- Stops the top edge of an acrylic notice board from being pushed inward when someone leans on it.
- Datum: midpoint between two M5 threads in a steel deck, 60 mm apart, in a line parallel to the board.
- The deck's edge is 17 mm from that line. The back of the aluminium rail along the board's top is 23 mm from it.
- The rail spans heights from 4 mm below the deck's surface to 6 mm above it.
- A scanner stands on the deck, 87 mm from the datum along the edge on one side.
- Allow for a 50 N push, anywhere near the middle of the board.
- In plain view, indoors. One per cart, 600 a year.

The push acts level with the deck, so a flat strip lying on the deck takes it in its own plane and hardly bends. Sheet of 1.5 mm is enough: DC01, laser cut, tumbled and powder coated.

The strip is 46 mm wide, so its edge lies 23 mm from the screws and meets the rail's back. It overhangs the deck by 6 mm. It is 144 mm long, centred on the screws, to back the rail over a good length; that leaves 15 mm to the scanner.

Two 5.5 mm holes, 60 mm apart, take M5 screws. Friction under their heads carries 50 N easily. The corners are rounded to 3 mm because hands pass over them.

The model, in FreeCAD:

```python
"""Placard stay. Lies on the deck and backs the placard's top edge.

The brief's datum, midway between the screws, is at (-145, 27) here, and Z = 0 is the deck's surface.
The placard is toward -X, the scanner toward -Y.
"""

import math

import FreeCAD as App
import Part
from FreeCAD import Vector

SHEET = 1.5
STAY = (46, 144)
STAY_AT = (-145, 27)
STAY_SCREWS = 60
CLEAR = {2.5: 2.7, 3: 3.4, 4: 4.5, 5: 5.5, 6: 6.6, 8: 9}


def polar(d, angle):
    return d / 2 * math.cos(math.radians(angle)), d / 2 * math.sin(math.radians(angle))


def circle(d, count, start=0):
    return [polar(d, start + 360 * k / count) for k in range(count)]


def rods(d, z0, z1, spots=((0, 0),)):
    return [Part.makeCylinder(d / 2, abs(z1 - z0), Vector(x, y, min(z0, z1))) for x, y in spots]


def holes(shape, d, z0, z1, spots=((0, 0),)):
    return shape.cut(rods(d, z0, z1, spots))


STAY_SPOTS = [(STAY_AT[0] + x, STAY_AT[1] + y) for x, y in circle(STAY_SCREWS, 2, 90)]

corner = Vector(STAY_AT[0] - STAY[0] / 2, STAY_AT[1] - STAY[1] / 2, 0)
piece = Part.makeBox(STAY[0], STAY[1], SHEET, corner)
piece = piece.makeFillet(3, [e for e in piece.Edges if abs(e.CenterOfMass.z - SHEET / 2) < 1e-6])
piece = holes(piece, CLEAR[5], 0, SHEET, STAY_SPOTS)

result = piece
Part.show(result)
```
